- Joins a fuel filter, a latch valve and a pressure transducer in one half of a probe's hydrazine system, at 21 bar.
- It hangs under a shelf. Datum: the shelf's underside, midway between two M5 threads that stand 36 mm apart and take 10 mm of screw.
- All three units are stainless, with M10 x 1 studs 11 mm long, and their joints are welded tight. The filter is 22 mm across and lies level, parallel to the line of the screws. The valve, 32 mm across, and the transducer, 20 mm, hang down.
- The units weigh 0.51 kg together; launch brings 12 g.
- Two a year.

Two pieces a year call for bar and a drill. I saw 90 mm from 45 x 30 mm bright bar in 316, which welds to the stainless units. The 30 mm thickness lets an M5 x 40 screw put 10 mm into the shelf.

One gallery, 9 mm across and 72 mm deep, runs in from the end and needs no plug, because the filter closes its mouth. It lies 13 mm below the shelf, so the 22 mm filter clears the shelf by 2 mm. Two holes from below meet it, 40 mm apart, which leaves 14 mm between valve and transducer for a welding torch.

The gallery sits 22 mm to one side of the screws, with about 15 mm of metal between them. Walls of 8 mm and more make 21 bar trivial. Only the filter's end is milled, where its flange must seat square. The block weighs about 0.9 kg. With its units it pulls about 170 N at 12 g, which two M5 screws carry easily.

The part in CadQuery (millimetres):

```python
"""Manifold, drawn upside down: the shelf's underside is z = 0, and z points down. The datum, midway between the screws, lies at x = -14."""

import cadquery as cq

CLEAR = {2.5: 2.9, 3: 3.4, 4: 4.5, 5: 5.5, 6: 6.6, 8: 9}
TANK_BRACKET_SCREW = (645, 18)
MANIFOLD, MANIFOLD_R, GALLERY_R, GALLERY_Z, GALLERY = (45, 90, 30), 659, 667, 13, (9, 72)
LATCH_PORT = -22
GAUGE_PORT = 18
LINE_STUD = 11


def manifold_screws():
    return [(TANK_BRACKET_SCREW[0] - MANIFOLD_R, side * TANK_BRACKET_SCREW[1]) for side in (-1, 1)]


width, length, height = MANIFOLD
x = GALLERY_R - MANIFOLD_R
inlet = cq.Workplane(cq.Plane(origin=(x, length / 2, GALLERY_Z), xDir=(1, 0, 0), normal=(0, 1, 0)))
top = cq.Workplane("XY", origin=(0, 0, height))
on_top = [(x, LATCH_PORT), (x, GAUGE_PORT)]

manifold = (
    cq.Workplane("XY")
    .box(width, length, height, centered=(True, True, False))
    .copyWorkplane(inlet)
    .pushPoints([(0, 0)])
    .hole(*GALLERY)
    .copyWorkplane(top)
    .pushPoints(on_top)
    .hole(GALLERY[0], height - GALLERY_Z)
    .copyWorkplane(inlet)
    .pushPoints([(0, 0)])
    .hole(10, LINE_STUD + 1.5)
    .copyWorkplane(top)
    .pushPoints(on_top)
    .hole(10, LINE_STUD + 1.5)
    .copyWorkplane(top)
    .pushPoints(manifold_screws())
    .hole(CLEAR[5], height)
)

result = manifold
```
